Design the small gear that swings a rover's turret. It meshes with a 90-tooth spur gear, module 1.5, 20° pressure angle, at 81 mm centre distance. Take the upper face of the pinion's own bearing as z = 0, with z upward. The large gear's teeth then lie from z = 1.5 to 9.5, and a guard's ceiling is at z = 12.

The bearing is a 6901, 12 mm bore and 6 mm wide, below the datum. From underneath comes a motor shaft of 8 mm, ending at z = -3, with a 3 mm key from z = -17 to -7 whose top is 5.2 mm from the axis. A 12 mm bore collar, 12 mm long, fits under the bearing; its M4 set screw lies at z = -10.5 and must reach the motor shaft.

Peak torque is 3.6 N m, in both directions. Some sand gets in. We need one a year.

The centre distance leaves a 27 mm pitch diameter, which is 18 teeth. That is just above the 17 where a 20° tooth starts to be undercut. Gear and shaft are one piece of C45, turned, then hobbed and blackened; a separate gear would need its own key in very little room.

The teeth run from z = 1 to 11 and overlap the large gear at both sides. At 3.6 N m the tooth force is 267 N, about 72 MPa at the root over the 8 mm in mesh.

Below, a 15 mm shoulder rests on the bearing, followed by a 12.01 mm journal and an 11.95 mm end for the collar. A blind 8.05 mm socket, 16 mm deep, takes the motor shaft. The wall is too thin for a closed keyway, so the slot goes right through and the collar covers it. A 4.1 mm cross hole admits the set screw.

The part in FreeCAD (millimetres):

```python
"""Turret pinion."""

import math
import FreeCAD as App
import Part
from FreeCAD import Vector

EDGE = 0.5  # lead-in on turned edges
SLIP = 0.05  # taken off a shaft that slides in


def steps(start, *lands):
    """Outline (diameter, z) of a turned face from lands (diameter, end), with a lead-in on each free corner."""
    points = []
    for k, (d, end) in enumerate(lands):
        before, after = (d - lands[n][0] if 0 <= n < len(lands) else math.inf for n in (k - 1, k + 1))
        a, b = (max(min(EDGE, step / 2, (end - start) / 3), 0) for step in (before, after))
        points += [(d - 2 * a, start), (d, start + a), (d, end - b), (d - 2 * b, end)]
        start = end
    return [p for k, p in enumerate(points) if k == 0 or math.dist(p, points[k - 1]) > 1e-6]


def polar(radius, angle):
    return Vector(radius * math.cos(math.radians(angle)), radius * math.sin(math.radians(angle)), 0)


FRAME_TOP = 278
MOTOR_KEY_END = 16
MOTOR_SHAFT = 8
KEY_W = 3
KEY_PLAY = 0.5
BEARING_WIDTH = 6
JOURNAL, STUB, SHOULDER_D = 12.01, 12 - SLIP, 15  # bearing seat k5, the end that takes a collar, the shoulder
COLLAR_L = 12
COLLAR_SCREW = 7.5
SOCKET_D = MOTOR_SHAFT + SLIP
CROSS_HOLE = 4.1
BASE_T = 10
SLEW_T = 15
SLEW_RECESS = 2
MODULE = 1.5
PRESSURE_ANGLE = 20
BACKLASH = 0.1
PINION_TEETH = 18
BASE_TOP = FRAME_TOP + BASE_T
SLEW_Z = BASE_TOP - SLEW_RECESS
GEAR_Z = SLEW_Z + SLEW_T
PINION_START, PINION_FACE, PINION_TOP, PINION_SOCKET = -BEARING_WIDTH - COLLAR_L, 1, 11, 16  # heights from the bearing's upper face, then the socket's depth
PINION_OUT = steps(PINION_START, (STUB, -BEARING_WIDTH), (JOURNAL, 0), (SHOULDER_D, PINION_FACE), (MODULE * (PINION_TEETH + 2), PINION_TOP))
PINION_KEYWAY = FRAME_TOP + MOTOR_KEY_END + KEY_PLAY - GEAR_Z


def half_section(outside):
    """The section of a turned piece, to be revolved about z."""
    outline = outside + [(0, outside[-1][1]), (0, outside[0][1]), outside[0]]
    return Part.Face(Part.makePolygon([Vector(d / 2, 0, z) for d, z in outline]))


def half_tooth(teeth, r):
    """Half the angle that an involute tooth takes at this radius."""
    pitch, pressure = MODULE * teeth / 2, math.radians(PRESSURE_ANGLE)
    involute = lambda a: math.tan(a) - a
    return math.degrees(math.pi / 2 / teeth - BACKLASH / 2 / pitch + involute(pressure) - involute(math.acos(min(pitch * math.cos(pressure) / r, 1))))


def spline(points):
    curve = Part.BSplineCurve()
    curve.interpolate(points)
    return curve.toShape()


def involute_teeth(teeth):
    """The outline of a hobbed gear, with a tooth on +x."""
    root, tip, half = MODULE * (teeth / 2 - 1.25), MODULE * (teeth / 2 + 1), lambda r: half_tooth(teeth, r)
    radii, step = [root + (tip - root) * k / 6 for k in range(7)], 360 / teeth
    tooth = [
        spline([polar(r, -half(r)) for r in radii]),
        Part.Arc(polar(tip, -half(tip)), Vector(tip, 0, 0), polar(tip, half(tip))).toShape(),
        spline([polar(r, half(r)) for r in radii[::-1]]),
        Part.Arc(polar(root, half(root)), polar(root, step / 2), polar(root, step - half(root))).toShape(),
    ]
    return Part.Face(Part.Wire([edge.rotated(Vector(0, 0, 0), Vector(0, 0, 1), k * step) for k in range(teeth) for edge in tooth]))


def keyway(end):
    """The slot for a motor's key, through the socket's wall on -x; the collar closes it."""
    r, bottom = KEY_W / 2, end - 2 * COLLAR_L
    a, b = Vector(0, -r, bottom), Vector(0, r, bottom)
    c, d = Vector(0, r, end - r), Vector(0, -r, end - r)
    return Part.Face(Part.Wire([
        Part.LineSegment(a, b).toShape(),
        Part.LineSegment(b, c).toShape(),
        Part.Arc(c, Vector(0, 0, end), d).toShape(),
        Part.LineSegment(d, a).toShape(),
    ]))


shaft = half_section([p for p in PINION_OUT if p[0] <= SHOULDER_D]).revolve(Vector(0, 0, 0), Vector(0, 0, 1), 360)
gear = involute_teeth(PINION_TEETH).extrude(Vector(0, 0, PINION_TOP - PINION_FACE))
gear.translate(Vector(0, 0, PINION_FACE))
pinion = shaft.fuse(gear).removeSplitter()

pinion = pinion.cut(Part.makeCylinder(SOCKET_D / 2, PINION_SOCKET, Vector(0, 0, PINION_START)))
pinion = pinion.cut(Part.makeCylinder(CROSS_HOLE / 2, COLLAR_L, Vector(0, 0, PINION_START + COLLAR_SCREW), Vector(1, 0, 0)))
pinion = pinion.cut(keyway(PINION_KEYWAY).extrude(Vector(-STUB, 0, 0)))

result = pinion.removeSplitter()
Part.show(result)
```
